- Joins a machine's moving table to its guides and ball screw.
- Datum: centre of the four guide blocks, at their top faces; x across, y backward.
- Blocks at x ±110, y ±70 mm; M5 threads 6 mm deep on 32 x 36 mm. Steel bodies 50.5 mm long; oil fittings beyond.
- Square it on the right-hand blocks' inner flanks, x 88 mm.
- Nut housing below: M6 threads at x ±20, y -88 and -68 mm; thrust up to 1,700 N.
- Tray and table rest 43 mm up: M8 screws at x ±170, y ±70; 6 mm dowels at x ±170, y 0. Load about 55 kg. Fluid must not pass these holes; 12 x 2 mm O-rings.
- A fixed cover lies between: x ±155, top 35 mm up, skirts' lower edges 21 mm up.
- Oil distributor on top: M4 at x -60, y ±38; nut's tube at x -19, y -53.
- 200 a year.

The table must be reached around a fixed cover, so the carriage is a shallow U, milled from 6061 plate. At 200 a year a casting pattern would save little, since almost every face is machined.

The web is 18 mm thick and passes 3 mm under the cover's skirts. The risers are 24 mm wide and start at x 158, 3 mm outside the cover. A length of 194 mm covers the blocks' steel bodies and leaves their end fittings free.

Counterbores leave 11 mm under the screw heads, so M5 x 16 screws take 5 mm of the blocks' 6 mm thread. Two 6 mm pin holes at x 85 put the pins against the block flanks at 88. Each riser hole has a 16 mm seat, 1.6 mm deep, which squeezes a 2 mm O-ring by a fifth. A 10 mm hole lets the nut's oil tube through.

The part in CadQuery (millimetres):

```python
"""Carriage."""

import math
import cadquery as cq

SIDES = (-1, 1)
PITCH = {3: 0.5, 4: 0.7, 5: 0.8, 6: 1, 8: 1.25, 10: 1.5, 12: 1.75, 16: 2}  # ISO 261, coarse
CLEAR = {3: 3.4, 4: 4.5, 5: 5.5, 6: 6.6, 8: 9, 10: 11, 12: 13.5}  # ISO 273, medium
SINK = {5: 9.5, 6: 11, 8: 14, 10: 17, 12: 20}  # counterbores
DRILL_POINT = 140
BLOCK_H = 30
BLOCK_W = 44
BLOCK_HOLES = (36, 32)
NUT_L = 40
NUT_FLANGE_T = 10
HOUSING_BOLTS = (40, 20)
GRIP = 11
OIL_BAR_PITCH = 76
EDGE_PIN, EDGE_PIN_OUT = (6, 16), 8  # two of them lie against the master rail's blocks, and square what these carry
DECK_Z = 808
Y_GAUGE = 220
Y_SEAT = 4
CARRIAGE_Y, Y_BLOCK_PITCH, TABLE_BOLT_X = 277, 140, 170
CARRIAGE_L, CARRIAGE_T, RISER_W, TABLE_DOWEL, Y_OIL_X, NUT_OIL_X, OIL_HOLE = 194, 18, 24, (6, 24), -60, -19, 10
O_RING_BORE, O_RING_CORD, SQUEEZE = 12, 2, 0.2
CARRIAGE_Z = DECK_Z + Y_SEAT + BLOCK_H
TRAY_Z = 885
Y_NUT_Y = 199


def both(width):
    return -width / 2, width / 2


def corners_of(pitch):
    return [(u, v) for u in both(pitch[0]) for v in both(pitch[1])]


def blind_hole(d, depth, pilot_d, pilot_depth):
    """A hole down from the origin, with the drilled hole's end below its full diameter."""
    point = pilot_depth + pilot_d / 2 / math.tan(math.radians(DRILL_POINT / 2))
    profile = [(0, 0), (d / 2, 0), (d / 2, -depth), (pilot_d / 2, -depth), (pilot_d / 2, -pilot_depth), (0, -point)]
    return cq.Workplane("XZ").polyline(profile).close().revolve(360, (0, 0), (0, 1)).val()


def tapped(size, depth):
    return blind_hole(size, depth, size - PITCH[size], depth + 3 * PITCH[size])


def reamed(d, depth):
    return blind_hole(d, depth, d - 0.2, depth + 1)


def drill(body, plane, points, hole):
    return body.copyWorkplane(cq.Workplane(plane)).pushPoints(points).cutEach(lambda loc: hole.moved(loc), True)


RISER_H = TRAY_Z - CARRIAGE_Z
TABLE_BOLT_POINTS = corners_of((2 * TABLE_BOLT_X, Y_BLOCK_PITCH))
TABLE_DOWEL_POINTS = [(s * TABLE_BOLT_X, 0) for s in SIDES]
NUT_Y = Y_NUT_Y - CARRIAGE_Y
BLOCK_POINTS = [(x + u, y + v) for x, y in corners_of((Y_GAUGE, Y_BLOCK_PITCH)) for u, v in corners_of(BLOCK_HOLES[::-1])]
HOUSING_POINTS = [(u, NUT_Y + v) for u, v in corners_of(HOUSING_BOLTS)]
EDGE_PIN_POINTS = [(Y_GAUGE / 2 - (BLOCK_W + EDGE_PIN[0]) / 2, y) for y in both(Y_BLOCK_PITCH)]
OIL_BAR_POINTS = [(Y_OIL_X, y) for y in both(OIL_BAR_PITCH)]

BOTTOM = cq.Plane(origin=(0, 0, 0), xDir=(1, 0, 0), normal=(0, 0, -1))
DECK = cq.Plane(origin=(0, 0, CARRIAGE_T), xDir=(1, 0, 0), normal=(0, 0, 1))
TOP = cq.Plane(origin=(0, 0, RISER_H), xDir=(1, 0, 0), normal=(0, 0, 1))

outer, inner = TABLE_BOLT_X + RISER_W / 2, TABLE_BOLT_X - RISER_W / 2
half = [(outer, 0), (outer, RISER_H), (inner, RISER_H), (inner, CARRIAGE_T)]
carriage = (
    cq.Workplane("XZ")
    .polyline(half + [(-x, z) for x, z in reversed(half)])
    .close()
    .extrude(CARRIAGE_L / 2, both=True)
)

# the four blocks, the nut housing and the nut's oil way
carriage = (
    carriage.copyWorkplane(cq.Workplane(DECK))
    .pushPoints(BLOCK_POINTS)
    .cboreHole(CLEAR[5], SINK[5], CARRIAGE_T - GRIP)
)
carriage = (
    carriage.copyWorkplane(cq.Workplane(DECK))
    .pushPoints(HOUSING_POINTS)
    .cboreHole(CLEAR[6], SINK[6], CARRIAGE_T - GRIP)
)
carriage = (
    carriage.copyWorkplane(cq.Workplane(DECK))
    .pushPoints([(NUT_OIL_X, NUT_Y + (NUT_L + NUT_FLANGE_T) / 2)])
    .hole(OIL_HOLE)
)

carriage = drill(carriage, TOP, TABLE_BOLT_POINTS, tapped(8, 17))
carriage = drill(carriage, TOP, TABLE_DOWEL_POINTS, reamed(TABLE_DOWEL[0], TABLE_DOWEL[1] / 2))
carriage = drill(carriage, BOTTOM, EDGE_PIN_POINTS, reamed(EDGE_PIN[0], EDGE_PIN[1] - EDGE_PIN_OUT))
carriage = drill(carriage, DECK, OIL_BAR_POINTS, tapped(4, 10))

# O-ring seats, under each hole of the tray
carriage = (
    carriage.copyWorkplane(cq.Workplane(TOP))
    .pushPoints(TABLE_BOLT_POINTS + TABLE_DOWEL_POINTS)
    .circle(O_RING_BORE / 2 + O_RING_CORD)
    .cutBlind(-O_RING_CORD * (1 - SQUEEZE))
)

result = carriage
```
